Design the large wheel that takes the motor's drive in a servo gearbox. A brass pinion turns it: 17 teeth, module 0.3, 20°, profile shift +0.17, on an axis 15.2 mm away. The step-down should be close to 5:1.

The wheel is fixed on a small hardened pinion, pressed in from above. That pinion's end is a 5.53 mm stub with a shoulder over it, and the two turn together on a standing pin. At stall the joint passes 0.18 N m; idling speed is about 3,460 rpm.

Height is scarce. Between the deck below and the next wheel above there are 2.0 mm, running clearance included. The housing walls stand 13.4 mm from the axis. Grease lubricates the mesh, and the wheel must run flat.

With 15.2 mm between the axes, 84 teeth give 4.94:1 and a tip diameter of 25.8 mm, which clears the walls by 0.5 mm.

The disc is 1.2 mm thick, leaving 0.8 mm of the height for clearance. So thin a disc would warp if it were quenched, so it's cut from 42CrMo4 that is already tempered. That is strong enough: the tooth load is 16 N, about 100 MPa at the root.

Turning, reaming and parting off happen in one holding, which keeps the 5.5 mm bore true to the rim; then the teeth are hobbed. The stub is 0.03 mm larger than the bore and holds by the press fit. Only the upper edge of the bore has a 0.3 mm chamfer, as the stub enters there. The teeth are thinned by 0.035 mm for backlash.

CAD program (CadQuery, mm):

```python
"""First wheel."""

import math
import cadquery as cq

LEAD_IN = 0.3
FIRST_WHEEL = (0.3, 84, 0)
PRESSURE_ANGLE, BACKLASH = 20, 0.035  # the backlash comes off each gear's teeth; it leaves room for the scatter of the moulded centres
GEAR_EDGE = 0.15
FIRST_WHEEL_W = 1.2
SMALL_BORE = 5.5


def tip_d(gear):
    module, teeth, shift = gear
    return module * (teeth + 2 + 2 * shift)


def root_d(gear):
    return tip_d(gear) - 4.5 * gear[0]


def tooth_gap(gear):
    """The gap between two involute teeth, on +x."""
    module, teeth, shift = gear
    angle = math.radians(PRESSURE_ANGLE)
    pitch_r = module * teeth / 2
    base_r, root_r, end_r = pitch_r * math.cos(angle), root_d(gear) / 2, tip_d(gear) / 2 + 0.1 * module
    foot_r = root_r + 0.25 * module
    mid_r = (foot_r + end_r) / 2
    thickness = module * (math.pi / 2 + 2 * shift * math.tan(angle)) - BACKLASH
    involute = lambda a: math.tan(a) - a
    half_gap = lambda r: math.pi / teeth - thickness / (2 * pitch_r) - involute(angle) + involute(math.acos(min(base_r / r, 1)))
    at = lambda r, side: (r * math.cos(half_gap(r)), side * r * math.sin(half_gap(r)))
    return (
        cq.Workplane("XY")
        .moveTo(*at(foot_r, -1))
        .threePointArc(at(mid_r, -1), at(end_r, -1))
        .lineTo(end_r + 0.1 * module, 0)
        .lineTo(*at(end_r, 1))
        .threePointArc(at(mid_r, 1), at(foot_r, 1))
        .threePointArc((root_r, 0), at(foot_r, -1))
        .close()
    )


def tooth_gaps(gear, width):
    """All gaps of a gear; a tooth points along +x."""
    gap = tooth_gap(gear).extrude(width).val()
    return (
        cq.Workplane("XY")
        .polarArray(0, 180 / gear[1], 360, gear[1])
        .eachpoint(lambda loc: gap.moved(loc))
    )


stub_r, tip_r, top = SMALL_BORE / 2, tip_d(FIRST_WHEEL) / 2, FIRST_WHEEL_W

blank = (
    cq.Workplane("XZ")
    .polyline([
        (stub_r, 0),
        (tip_r, 0),
        (tip_r, top - GEAR_EDGE),
        (tip_r - GEAR_EDGE, top),
        (stub_r + LEAD_IN, top),
        (stub_r, top - LEAD_IN),
    ])
    .close()
    .revolve(360, (0, 0, 0), (0, 1, 0))
)

result = blank.cut(tooth_gaps(FIRST_WHEEL, FIRST_WHEEL_W))
```
